Lower half of a toy's remote, with the cell bay; 200,000 a year. Datum: the seam; x along, y toward the emitter.

- Top half: same outline, 137 x 85; 3.9 mm spigots, 1.2 long, at (±56, ±34.5), for 2 x 8 screws from below.
- Board: underside 2.8 above the seam; 2.2 mm holes at (±37.5, −14) and (±14, 27.5). Board and key mat reach up to 5.4.
- Two AAA cells along x, 11 apart; contacts 0.4 thick behind their ends, with solder tabs up to the board at (24.75, ±5.5) and (−24.75, −5.5).
- Door: 51.8 x 24.6, 1.5 thick, flush underneath, with an 8 mm tongue toward +y and, round its screw, an 8.4 mm lobe and 6.5 x 1.8 boss. Captive 2 x 10 screw at (0, −16.2), head seat 8.6 below seam, threaded over its last 4.5.
- Emitter: 5 mm, on the seam, facing +y.

Children drop it.

Only the cells need depth. The case is a tray 5 mm deep, with a hump that goes down to 10.5 over the bay. Moulded in ABS with 2 mm walls, it stands up to drops and opens straight along the draw.

The bay is a box of 50 x 22.8 mm inside. It rises 2.8 above the seam, so its 1.2 mm roof also carries the board under the keys. Four posts hold the board at the same height, and their 2 mm tips pass through board and mat and place both. Slots in the roof let the contact tabs through.

The door lies in a recess with 0.2 of room all round. The tongue hooks through the bay's wall, so one screw shuts it. That screw passes a 2.3 mm bore first, and then cuts its thread in a 1.55 mm hole. Half of a 5.2 mm hole in the rim holds the emitter.

CAD program (FreeCAD, mm):

```python
"""Remote bottom, drawn upside down: Z runs down from the seam until the result is mirrored at the end."""

import math
import FreeCAD as App
import Part
from FreeCAD import Vector


class Screw:
    def __init__(self, d, length, head, pilot, boss):
        self.d, self.length, self.head, self.pilot, self.boss = d, length, head, pilot, boss


def both_sides(half):
    """An outline that is symmetric about x = 0, from its right half."""
    return (*half, *((-x, y) for x, y in reversed(half) if x))


def box_outline(x0, x1, y0, y1):
    return (x0, y0), (x1, y0), (x1, y1), (x0, y1)


RIB = 1.2
DRAFT, BOSS_DRAFT = 1, 0.6
SHUT_OFF = 3  # the lean of a notch's sides, where the mould's steel shuts on steel
PLAY = 0.15  # a side round a screw's shank, and across a spigot's nest
LEAD_IN = 0.3  # chamfer at the mouths of bores
BIG = Screw(2.6, 8, 4.9, 2.05, 5)  # thread-forming screws
SMALL = Screw(2, 8, 3.8, 1.55, 4.2)
SEAT, SPIGOT = 2.6, 1.2  # from the seam to a screw's head; how far a boss nests in the other half
REMOTE = both_sides(((32, -37), (36, -42.5), (59, -42.5), (68.5, -30), (68.5, -23), (64, -12), (64, 12), (68.5, 22), (68.5, 29), (58, 42.5), (35, 42.5), (32, 40)))
REMOTE_SEAM = 10.5
REMOTE_UNDER = 5
REMOTE_WALL = 2
REMOTE_HUMP = box_outline(-46, 46, -23, 23)
REMOTE_SCREWS = tuple((sx * 56, sy * 34.5) for sx in (-1, 1) for sy in (-1, 1))
REMOTE_POSTS = ((-37.5, -14), (37.5, -14), (-14, 27.5), (14, 27.5))
REMOTE_BOARD_Z = 2.8
REMOTE_BOARD_THICK = 1.6
MAT = 1
EMITTER_Y = 31.5
AAA_PITCH = 11
BAY_HALF = (25, 11.4)
DOOR = 1.5
DOOR_SCREW = (0, -16.2)
CAPTIVE = Screw(SMALL.d, 10, SMALL.head, SMALL.pilot, SMALL.boss)
WAIST = (1.4, 5.5)


def slope(degrees):
    return math.tan(math.radians(degrees))


def outline(points, z=0, r=0, grow=0):
    """A polygon at height z, moved outward by grow, with corners of radius r."""
    corners = [Vector(x, y, z) for x, y in points]
    if sum(a.cross(b).z for a, b in zip(corners, corners[1:] + corners[:1])) < 0:
        corners.reverse()
    arcs = []
    for before, at, after in zip(corners[-1:] + corners[:-1], corners, corners[1:] + corners[:1]):
        into, away = (at - before).normalize(), (after - at).normalize()
        turn = math.atan2(into.cross(away).z, into.dot(away))
        out = Vector(into.y + away.y, -into.x - away.x, 0).normalize()
        tip, half = at + out * (grow / math.cos(turn / 2)), abs(turn) / 2
        bulge = out * math.copysign(r / math.cos(half) - r, -turn)
        arcs.append((tip - into * (r * math.tan(half)), tip + bulge, tip + away * (r * math.tan(half))) if r and half > 0.02 else (tip,))
    edges = []
    for arc, following in zip(arcs, arcs[1:] + arcs[:1]):
        edges += [Part.Arc(*arc).toShape()] if len(arc) > 1 else []
        edges.append(Part.LineSegment(arc[-1], following[0]).toShape())
    return Part.Wire(edges)


def prism(points, z0, z1, r=0, grow=0, draft=DRAFT):
    """A polygon drawn from z0 to z1; it narrows on the way by the draft."""
    if not draft:
        return Part.Face(outline(points, z0, r, grow)).extrude(Vector(0, 0, z1 - z0))
    return Part.makeLoft([outline(points, z0, r, grow), outline(points, z1, r, grow - abs(z1 - z0) * slope(draft))], True, True)


def post(at, d, z0, z1, draft=BOSS_DRAFT):
    """A round post of diameter d at z0 that narrows toward z1 by the draft."""
    foot, way, high = Vector(*at, z0), Vector(0, 0, math.copysign(1, z1 - z0)), abs(z1 - z0)
    return Part.makeCone(d / 2, d / 2 - high * slope(draft), high, foot, way) if draft else Part.makeCylinder(d / 2, high, foot, way)


def rod(start, end, d):
    way = Vector(*end) - Vector(*start)
    return Part.makeCylinder(d / 2, way.Length, Vector(*start), way)


def block(x0, x1, y0, y1, z0, z1):
    return Part.makeBox(abs(x1 - x0), abs(y1 - y0), abs(z1 - z0), Vector(min(x0, x1), min(y0, y1), min(z0, z1)))


def turned(profile, at=(0, 0)):
    """A profile of (radius, z) revolved about an axis along Z."""
    points = [Vector(r, 0, z) for r, z in profile]
    face = Part.Face(Part.makePolygon(points + points[:1]))
    return face.revolve(Vector(0, 0, 0), Vector(0, 0, 1), 360).translated(Vector(*at, 0))


def bore(at, d, mouth, end, lead=LEAD_IN):
    """A hole along Z with a lead-in at its mouth."""
    way = math.copysign(1, end - mouth)
    return turned(((0, mouth - 0.1 * way), (d / 2 + lead + 0.1, mouth - 0.1 * way), (d / 2, mouth + way * lead), (d / 2, end), (0, end)), at)


def flipped(shape):
    return shape.mirror(Vector(0, 0, 0), Vector(0, 0, 1))


UNDER_SEAM = block(-150, 150, -150, 300, -20, 0)


def well(at, screw=BIG, foot=40):
    """The tube in which a screw's head lies."""
    return post(at, screw.head + 0.4 + 2 * RIB, -0.5, foot, -BOSS_DRAFT)


def counterbore(at, screw=BIG, room=2 * PLAY):
    r, shank = screw.head / 2 + 0.2, (screw.d + room) / 2
    return turned(((0, SPIGOT), (shank, SPIGOT), (shank, SEAT), (r, SEAT), (r + 40 * slope(BOSS_DRAFT), 40), (0, 40)), at)


def nest(at, screw=BIG, room=PLAY):
    return bore(at, screw.boss - 0.3 + room, 0, SPIGOT)


def notch(points, top):
    """An opening from the seam, with its outline at top; its sides lean so that core and cavity shut on each other without rubbing."""
    return prism(points, top, -4, draft=-SHUT_OFF)


FACE_Z = REMOTE_BOARD_Z + REMOTE_BOARD_THICK + MAT
BAY_FLOOR = REMOTE_SEAM - DOOR
DOOR_SEAT = BAY_FLOOR - 0.4
CONTACT_X = BAY_HALF[0] - 0.25
CONTACT_TABS = ((CONTACT_X, -AAA_PITCH / 2), (CONTACT_X, AAA_PITCH / 2), (-CONTACT_X, -AAA_PITCH / 2))


def remote_body(high, bevel, depth=0):
    """Half of the case: a wall with draft, then a bevel."""
    knee = high - bevel
    levels = ((-1 - depth, 0.03), (knee - 0.41 * depth, -knee * slope(2)), (high - depth, 0.59 * depth - knee * slope(2) - bevel))
    return Part.makeLoft([outline(REMOTE, z, 1.2, grow - depth) for z, grow in levels], True, True)


def emitter_notch():
    return rod((0, EMITTER_Y + 4.5, 0), (0, 42, 0), 5.2)


def remote_tray(depth=0):
    """The lower half, with the hump that holds the cells."""
    hump = prism(REMOTE_HUMP, 1, REMOTE_SEAM - depth, r=4, grow=1.5 - depth, draft=10)
    return remote_body(REMOTE_UNDER, 2, depth).fuse(hump).removeSplitter()


def bay_outline(grow=0):
    return box_outline(-BAY_HALF[0] - grow, BAY_HALF[0] + grow, -BAY_HALF[1] - grow, BAY_HALF[1] + grow)


def door_outline(grow, z0, z1):
    return prism(bay_outline(1), z0, z1, r=1, grow=grow, draft=0).fuse(post(DOOR_SCREW, 8.6 + 2 * grow, z0, z1, 0)).removeSplitter()


def remote_bottom_windows():
    return [*(counterbore(at, SMALL) for at in REMOTE_SCREWS), prism(bay_outline(), RIB - REMOTE_BOARD_Z, REMOTE_SEAM, draft=-BOSS_DRAFT), door_outline(0.1, BAY_FLOOR, REMOTE_SEAM + 1),
            post(DOOR_SCREW, 7, BAY_FLOOR - 1.8, REMOTE_SEAM, 0), bore(DOOR_SCREW, SMALL.d + 0.3, BAY_FLOOR - 1.8, DOOR_SEAT - WAIST[1]),
            post(DOOR_SCREW, SMALL.pilot, DOOR_SEAT - WAIST[1], DOOR_SEAT - CAPTIVE.length - 0.5)]


def remote_bottom_notches():
    """For the emitter, and through the bay's wall for the door's tongue."""
    return [emitter_notch(), notch(box_outline(-4.2, 4.2, BAY_HALF[1] - 0.1, BAY_HALF[1] + 5), BAY_FLOOR)]


hollow = remote_tray(REMOTE_WALL)
hollow = hollow.cut([*(well(at, SMALL) for at in REMOTE_SCREWS), *(post(at, 3.8, -0.5, 20, -BOSS_DRAFT) for at in REMOTE_POSTS)]).removeSplitter()
hollow = hollow.cut([door_outline(1.4, BAY_FLOOR - 1.3, 20), post(DOOR_SCREW, 9.4, BAY_FLOOR - 3, 20, 0)]).removeSplitter()

bottom = remote_tray().cut(hollow).removeSplitter()
bottom = bottom.cut(UNDER_SEAM).removeSplitter()
bottom = bottom.fuse([prism(bay_outline(RIB), -REMOTE_BOARD_Z, BAY_FLOOR, draft=-BOSS_DRAFT), post(DOOR_SCREW, SMALL.boss, -REMOTE_BOARD_Z, BAY_FLOOR - 2.5, -BOSS_DRAFT)]).removeSplitter()
bottom = bottom.fuse([turned(((0, 0.4), (1.85, 0.4), (1.82, -REMOTE_BOARD_Z), (1, -REMOTE_BOARD_Z), (0.95, 0.1 - FACE_Z), (0, 0.1 - FACE_Z)), at) for at in REMOTE_POSTS]).removeSplitter()
bottom = bottom.cut([*(nest(at, SMALL) for at in REMOTE_SCREWS), *(block(x - 0.9 * x / CONTACT_X, x + 0.25 * x / CONTACT_X, y - 1.2, y + 1.2, -4, 0) for x, y in CONTACT_TABS)]).removeSplitter()
bottom = bottom.cut(remote_bottom_windows()).removeSplitter()
bottom = bottom.cut(remote_bottom_notches()).removeSplitter()

result = flipped(bottom)
Part.show(result)
```
